A plug-in high-voltage stack needs the metal skirt of its standard bayonet base, 47 mm outside. It guides the stack into a socket bore of 47.5 mm and takes the knocks.

Datum: underside of the moulded insert that it surrounds, z = 0 upward, on the axis.

- The insert is 44.4 mm across at the bottom, with a 2 mm edge radius, and 45.1 mm at z = 28. There a rim 46.7 mm across begins. The two are bonded.
- Four contact pins come out of the underside, within a 29.5 mm circle.
- A 2 mm side pin, fixed in the insert, sticks out radially at z = 17.5. It is pushed through from inside the insert once the skirt is on.
- When the stack is pushed down, screw heads in the socket come up to z = −1.35.

The cabinet is dry and indoors. Quantity: 1,800 a year.

A thin round skirt with a partial floor is a drawn cup. I use brass C260, which draws well, and pierce the holes afterwards.

The wall is 0.8 mm: 47 mm outside leaves a 45.4 mm bore, with 0.15 mm for the bond at the insert's widest point. The floor is as thick, so it stays 0.55 mm clear of the screw heads at full push. Its inside radius of 2 mm matches the insert, and the 2.8 mm outside radius leads the stack into the socket.

A 36 mm hole in the floor clears the contact pins by over 3 mm and leaves a ring for the insert to sit on. The wall ends at 27.5 mm, 0.5 mm below the rim, so the insert seats on the floor first. One 2.4 mm side hole clears the side pin, which passes its twist to the insert.

The part in FreeCAD (millimetres):

```python
"""Base shell."""

import FreeCAD as App
import Part
from FreeCAD import Vector

BASE_D = 47
BASE_T = 0.8
BASE_H = 28
BASE_L, BASE_BEND, BASE_HOLE = BASE_H - 0.5, 2, 36  # the insert sits on the cup's floor, whose round edge leads into the socket
KEY_Z = 17.5
KEY_CLEAR = 2.4


def cup(d, floor, top, bend):
    """The inside or the outside of a drawn cup."""
    part = Part.makeCylinder(d / 2, top - floor, Vector(0, 0, floor))
    bottom = [e for e in part.Edges if abs(e.CenterOfMass.z - floor) < 1e-4]
    return part.makeFillet(bend, bottom)


shell = cup(BASE_D, -BASE_T, BASE_L, BASE_BEND + BASE_T)
shell = shell.cut(cup(BASE_D - 2 * BASE_T, 0, BASE_L, BASE_BEND))
shell = shell.cut(Part.makeCylinder(BASE_HOLE / 2, 2 * BASE_H, Vector(0, 0, -BASE_H)))
shell = shell.cut(Part.makeCylinder(KEY_CLEAR / 2, BASE_D, Vector(0, 0, KEY_Z), Vector(1, 0, 0)))

result = shell.removeSplitter()
Part.show(result)
```
